- Wheel centre for a small robot that should look like an off-road vehicle. It carries a hollow rubber tyre with foam inside.
- 8,000 a year.
- Datum: middle plane of the tyre; z outward.
- Tyre: two beads, 27 mm inner radius and 4 mm wide, between z = ±20.5 and ±24.5. They are stretched on by hand and glued, and must not creep sideways. The air inside must be able to escape as the tyre flexes.
- Drive: a 12 mm hexagon comes from the inside and ends at z = -6.5, with an M4 thread in its end. An M4 x 12 screw and a 9 mm washer hold the wheel, driven from outside.
- Load: 8.2 N upward, up to 7 N sideways at the tread (65 mm radius), 0.47 N m torque.
- Dry ground, indoors and out.

Looks and quantity point to a moulding, and ABS takes chrome plating well. The walls are mostly about 2 mm.

Each bead sits in a groove between an outer lip of 30.5 mm radius and an inner rib 1.5 mm high. The rubber stretches 13% to pass the lip. The grooves are undercuts, so two slides form the outside of the barrel, and a pin on one of them makes the 2 mm vent.

The dished face has seven forked spokes and a ring of 21 small bolt heads, all drawn along the axis. Behind each spoke a rib runs from hub to barrel, 1.8 mm thick at the web and thinner toward its edge for release. The ribs stiffen the dish against the side load.

The hub's socket is 12.2 mm across flats and 6 deep, with a 0.5 mm lead-in. A 3 mm floor is clamped between the hexagon's end and the washer, which lies in a 13 mm pocket open to the driver.

CAD program (FreeCAD, mm):

```python
"""Rim."""

import math
import FreeCAD as App
import Part
from FreeCAD import Vector

TRACK = 228
COUPLER_L = 35
COUPLER_X = 72.5
HEX_AF = 12
RIM_D, RIM_W, LIP_T = 61, 53, 2
SEAT_R, RIM_WALL = 27, 2
BEAD_W, BEAD_RIB_H, BEAD_RIB_W = 4, 1.5, 1.5
LIP_Z = RIM_W / 2 - LIP_T
BEAD_Z = LIP_Z - BEAD_W
STEP_R, STEP_Z = 23, 19
RING_R, RING_Z = 19.5, 13
WEB_Z = 10.5  # the back of the ring, where the mould parts
BOLT_COUNT, BOLT_D, BOLT_H = 21, 1.8, 1.2
SPOKES, SPOKE_W, SPOKE_TOP, SPOKE_BACK = 7, 2.6, 15, 5
FORK_R, FORK_W, FORK_ANGLE = 11.5, 2.2, 13
RIB_T, RIB_Z = 1.8, -23
HUB_R, HUB_TOP, HUB_FLOOR, POCKET_R = 9, 16, 3, 6.5
SOCKET_AF, SOCKET_L = HEX_AF + 0.2, 6
VENT_D = 2  # lets the tyre breathe
HUB_SEAT = COUPLER_X + COUPLER_L - TRACK / 2
M4_CLEAR = 4.3
DRAFT = 1
Z_AXIS = Vector(0, 0, 1)


def lean(height, angle=DRAFT):
    return height * math.tan(math.radians(angle))


def polar(radius, angle):
    return radius * math.cos(math.radians(angle)), radius * math.sin(math.radians(angle))


def mirrored(points):
    return [(r, -z) for r, z in reversed(points)]


def polygon(points):
    return Part.Face(Part.makePolygon(points + points[:1]))


def outline(corners):
    """A face; each corner is one point, or the three points of an arc."""
    edges = []
    for previous, corner in zip(corners[-1:] + corners[:-1], corners):
        edges.append(Part.makeLine(previous[-1], corner[0]))
        if len(corner) == 3:
            edges.append(Part.Arc(*corner).toShape())
    return Part.Face(Part.Wire(edges))


def turned(points, radii):
    """A profile of (r, z) points with rounded corners, revolved about Z."""
    points = [Vector(r, 0, z) for r, z in points]
    corners = []
    for i, (p, radius) in enumerate(zip(points, radii)):
        if not radius:
            corners.append([p])
            continue
        before = (points[i - 1] - p).normalize()
        after = (points[(i + 1) % len(points)] - p).normalize()
        half = before.getAngle(after) / 2
        reach = radius / math.tan(half)
        middle = (before + after).normalize() * (radius / math.sin(half) - radius)
        corners.append([p + before * reach, p + middle, p + after * reach])
    return outline(corners).revolve(Vector(0, 0, 0), Z_AXIS, 360)


def drafted(points, height, angle, rounded=False):
    """A prism on counterclockwise points whose walls lean in, with conical inner corners if rounded."""
    count = len(points)
    rise, inset = Vector(0, 0, height), lean(abs(height), angle)
    normals = []
    for i in range(count):
        along = (points[(i + 1) % count] - points[i]).normalize()
        normals.append(Vector(-along.y, along.x, 0))
    faces, corners = [polygon(points)], []
    for i, p in enumerate(points):
        before, after = normals[i - 1], normals[i]
        if rounded and before.cross(after).z < 0:
            middle = (before + after).normalize()
            corner = [p + n * inset + rise for n in (before, middle, after)]
            turn = math.degrees(before.getAngle(after))
            faces.append(Part.makeLine(p, corner[0]).revolve(p, Vector(0, 0, -1), turn))
        else:
            corner = [p + (before + after) * (inset / (1 + before.dot(after))) + rise]
        corners.append(corner)
    for i in range(count):
        j = (i + 1) % count
        faces.append(polygon([points[i], points[j], corners[j][0], corners[i][-1]]))
    faces.append(outline(corners))
    return Part.makeSolid(Part.makeShell(faces))


def spoke_outline():
    reach = RING_R + 1
    fork, end = Vector(FORK_R - 1, 0, 0), Vector(*polar(reach, FORK_ANGLE), 0)
    angle = math.atan2(end.y - fork.y, end.x - fork.x)
    side = Vector(-math.sin(angle), math.cos(angle), 0) * (FORK_W / 2)
    crotch = fork.x + FORK_W / 2 / math.sin(angle)
    shoulder = fork.x + SPOKE_W / 2 / math.tan(angle) - FORK_W / 2 / math.sin(angle)
    half = [end - side, end + side, Vector(shoulder, SPOKE_W / 2, 0), Vector(HUB_R - 1.5, SPOKE_W / 2, 0)]
    return [Vector(crotch, 0, 0)] + half + [Vector(p.x, -p.y, 0) for p in reversed(half)]


def hexagon(af):
    return [Vector(*polar(af / 2 / math.cos(math.radians(30)), 60 * i), 0) for i in range(6)]


vented = True

lip, edge, bore, slope = RIM_D / 2, RIM_W / 2, SEAT_R - RIM_WALL, 0.1
rib_r, rib_z, well = SEAT_R + BEAD_RIB_H, BEAD_Z - BEAD_RIB_W, STEP_R + RIM_WALL
seat = [(SEAT_R, rib_z), (rib_r, rib_z + slope), (rib_r, BEAD_Z - slope), (SEAT_R, BEAD_Z), (SEAT_R, LIP_Z), (lip, LIP_Z + 2 * slope), (lip, edge), (bore + slope * 3, edge)]
barrel = [*mirrored(seat), (SEAT_R, WEB_Z + 1.5), (well, RING_Z), (well, STEP_Z - 2.5), (SEAT_R, STEP_Z - 1.5), *seat,
          (bore + slope, STEP_Z), (STEP_R, STEP_Z), (STEP_R - lean(STEP_Z - RING_Z), RING_Z), (RING_R + slope, RING_Z), (RING_R, WEB_Z),
          (bore - 3 * slope, WEB_Z)]
radii = [1.5 if abs(z) == edge else 0.9 if z == STEP_Z else 0.6 if r == well else 0 for r, z in barrel]
rim = turned(barrel, radii)

# forked spokes
spoke = spoke_outline()
spoke_front = drafted(spoke, SPOKE_TOP - WEB_Z, 3 * DRAFT, rounded=True).translated(Vector(0, 0, WEB_Z))
spoke_back = drafted(spoke, SPOKE_BACK - WEB_Z, DRAFT).translated(Vector(0, 0, WEB_Z))

# a rib behind each spoke
rib = polygon([Vector(HUB_R - 1, -RIB_T, WEB_Z), Vector(HUB_R - 1, -RIB_T, HUB_SEAT - SOCKET_L + 1),
               Vector(bore + 1, -RIB_T, RIB_Z), Vector(bore + 1, -RIB_T, WEB_Z)]).extrude(Vector(0, 2 * RIB_T, 0))
foot = RIB_T / 2 - lean(WEB_Z - RIB_Z, 0.6)
rib = rib.common(polygon([Vector(0, -RIB_T / 2, WEB_Z), Vector(0, -foot, RIB_Z),
                          Vector(0, foot, RIB_Z), Vector(0, RIB_T / 2, WEB_Z)]).extrude(Vector(lip, 0, 0)))

parts = []
for i in range(SPOKES):
    for shape in (spoke_front, spoke_back, rib.Solids[0]):
        parts.append(shape.rotated(Vector(0, 0, 0), Z_AXIS, 360 * i / SPOKES))

mouth, floor = HUB_SEAT - SOCKET_L, HUB_SEAT + HUB_FLOOR
hub = [(M4_CLEAR / 2, mouth), (HUB_R - lean(WEB_Z - mouth), mouth), (HUB_R, WEB_Z), (HUB_R - lean(HUB_TOP - WEB_Z), HUB_TOP),
       (POCKET_R + lean(HUB_TOP - floor), HUB_TOP), (POCKET_R, floor), (M4_CLEAR / 2, floor)]
parts.append(turned(hub, [0.6 if z == HUB_TOP else 0 for r, z in hub]))

# moulded bolt heads
for i in range(BOLT_COUNT):
    x, y = polar((RING_R + STEP_R) / 2, 360 * i / BOLT_COUNT)
    parts.append(Part.makeCone(BOLT_D / 2, BOLT_D / 2 - 0.2, BOLT_H, Vector(x, y, RING_Z)))

rim = rim.fuse(parts).removeSplitter()

socket = polygon(hexagon(SOCKET_AF)).extrude(Vector(0, 0, SOCKET_L)).translated(Vector(0, 0, mouth))
rim = rim.cut(socket)
rim = rim.cut(drafted(hexagon(SOCKET_AF + 1), 1, 45).translated(Vector(0, 0, mouth)))
if vented:
    rim = rim.cut(Part.makeCylinder(VENT_D / 2, 2 * RIM_WALL, Vector(-SEAT_R, 0, 0), Vector(1, 0, 0)))

result = rim.removeSplitter()
Part.show(result)
```
